A quadcopter's floor plate needs a guard on its nose, because the bare edge of the laminate splits when it hits gravel. The plate is 2.5 mm thick and, at its nose, 36 mm wide. With y towards the tail, its front edge lies at y -90 for |x| 12 to 18, is set back to about -87 near |x| 9, and bows forward to -89 on the centreline.

Two M3 screws come from below at (±15, -83), with heads 1.65 mm high; use them. The plate's underside is only 2.5 mm over flat ground. Two metal cheeks stand on the plate at |x| 12 to 18 and overhang its front edge, so nothing may rise above the plate's top face there. We will fit 2,000 a year.

The lip has to give and spring back, so it is TPU, and at 2,000 a year it is injection moulded. All its shape faces one way, so it lies in one half of the mould under a flat plate. TPU clings to steel, and upright faces without draft would drag as the lip is pulled out. So they have 1°, narrowing upward from the underside, and the screw holes widen upward to match; over the 3.3 mm of floor and wall that takes off only 0.06 mm a side.

Its wall follows the plate's nose and is as high as the plate is thick. Ahead of the edge it is about 4.8 mm thick on the centreline, where knocks come, and 1.6 mm at the corners, where the draft leaves 1.5 mm at the top. The set-back parts of the nose key it against sliding sideways.

Ground clearance fixes the floor. With a 1.65 mm screw head under it, only 0.85 mm is left, so the floor is 0.8 mm. It reaches back as two ears, with 3.2 mm holes for the existing screws. The heads then clear flat ground by 0.05 mm, and on rough ground they will rub. Between the cheeks, a rib and two small studs stand 0.6 mm above the plate.

The model, in CadQuery:

```python
"""Front lip. z = 0 is the bottom plate's underside."""

import math
import cadquery as cq

PLATE_T = 2.5
POST_X = 15
M3_CLEAR = 3.2
DRAFT = 1
NOSE_Y, NOSE_HALF = -90, 18
NOSE_EDGE = [(0, NOSE_Y, 16), (9, -87, 2), (12, NOSE_Y, 1)]  # set back between the cage sides, for the lip
CAGE_IN = 12
CAGE_FOOT_YS = (-83, -62)
LIP_FRONT, LIP_FLOOR = [(0, -94.2, 6), (9.6, -91.6, 6), (NOSE_HALF, -91.6, 0.8)], 0.8
LIP_RIB, LIP_RIB_H, LIP_STUD = [(0, -91, 16), (8, -88.3, 0.2), (7.7, -87.6, 0.2), (0, -90.2, 15.2)], 0.6, (10.3, -90.2, 1, 1.4)  # stud: x, y, width, length


def both(points):
    """Each point, and its twin on the left."""
    return [(side * p[0], *p[1:]) for p in points for side in (-1, 1)]


def whole(half):
    """All corners of an outline that is symmetric about the y axis."""
    return [*half, *[(-x, y, r) for x, y, r in reversed(half) if x]]


def anticlockwise(corners):
    return corners if sum(a[0] * b[1] - a[1] * b[0] for a, b in zip(corners, corners[1:] + corners[:1])) > 0 else corners[::-1]


def legs(corners):
    """Each corner, the directions to its neighbours, half the angle between them, and its radius."""
    points = [cq.Vector(x, y, 0) for x, y, _ in corners]
    for k, corner in enumerate(points):
        back, ahead = ((points[(k + step) % len(points)] - corner).normalized() for step in (-1, 1))
        yield corner, back, ahead, back.getAngle(ahead) / 2, corners[k][2]


def grown(corners, amount):
    """The same outline, that much farther out."""
    moved = []
    for corner, back, ahead, half, radius in legs(anticlockwise(corners)):
        out = math.copysign(amount, amount * ahead.cross(back).z)
        at = corner - (back + ahead).normalized() * (out / math.sin(half))
        moved.append((at.x, at.y, radius and radius + out))
    return moved


def outline(workplane, corners):
    """A closed wire through corners (x, y, radius), each rounded by its radius."""
    bends = [(corner + back * (radius / math.tan(half)), corner + (back + ahead).normalized() * (radius / math.sin(half) - radius), corner + ahead * (radius / math.tan(half)))
             for corner, back, ahead, half, radius in legs(anticlockwise(corners))]
    path = workplane.moveTo(bends[0][0].x, bends[0][0].y)
    for (start, middle, end), following in zip(bends, bends[1:] + bends[:1]):
        if (end - start).Length > 1e-6:
            path = path.threePointArc((middle.x, middle.y), (end.x, end.y))
        path = path.lineTo(following[0].x, following[0].y)
    return path.close()


def drafted(corners, height, angle=DRAFT, z=0):
    """A moulded prism on the plane at z; it narrows away from the plane."""
    foot = outline(cq.Workplane("XY", origin=(0, 0, z)), corners)
    head = grown(corners, -abs(height) * math.tan(math.radians(angle)))
    return outline(foot.workplane(offset=height), head).loft(ruled=True)


ears = [(NOSE_HALF, CAGE_FOOT_YS[0] + 3.6, 2), (CAGE_IN - 0.4, CAGE_FOOT_YS[0] + 3.6, 2), (CAGE_IN - 3, NOSE_Y + 4, 3)]
x, y, width, length = LIP_STUD
lean = PLATE_T * math.tan(math.radians(DRAFT))

stud = (
    cq.Workplane("XY", origin=(x, y, PLATE_T))
    .placeSketch(cq.Sketch().rect(width, length).vertices().fillet(0.3))
    .extrude(LIP_RIB_H, taper=DRAFT)
)

# screw holes, full size at z = 0
screw = cq.Solid.makeCone(M3_CLEAR / 2 - lean, M3_CLEAR / 2 + lean, 2 * PLATE_T, cq.Vector(0, 0, -PLATE_T))
screws = (
    cq.Workplane("XY")
    .pushPoints(both([(POST_X, CAGE_FOOT_YS[0])]))
    .eachpoint(lambda loc: screw.moved(loc))
)

result = (
    drafted(whole([*LIP_FRONT, *ears]), -LIP_FLOOR, -DRAFT)  # widens downward, in line with the wall
    .union(drafted(whole([*LIP_FRONT, (NOSE_HALF, NOSE_Y, 0), *NOSE_EDGE[::-1]]), PLATE_T))
    .union(drafted(whole(LIP_RIB), LIP_RIB_H, z=PLATE_T))
    .union(stud)
    .union(stud.mirror("YZ"))
    .cut(screws)
)
```
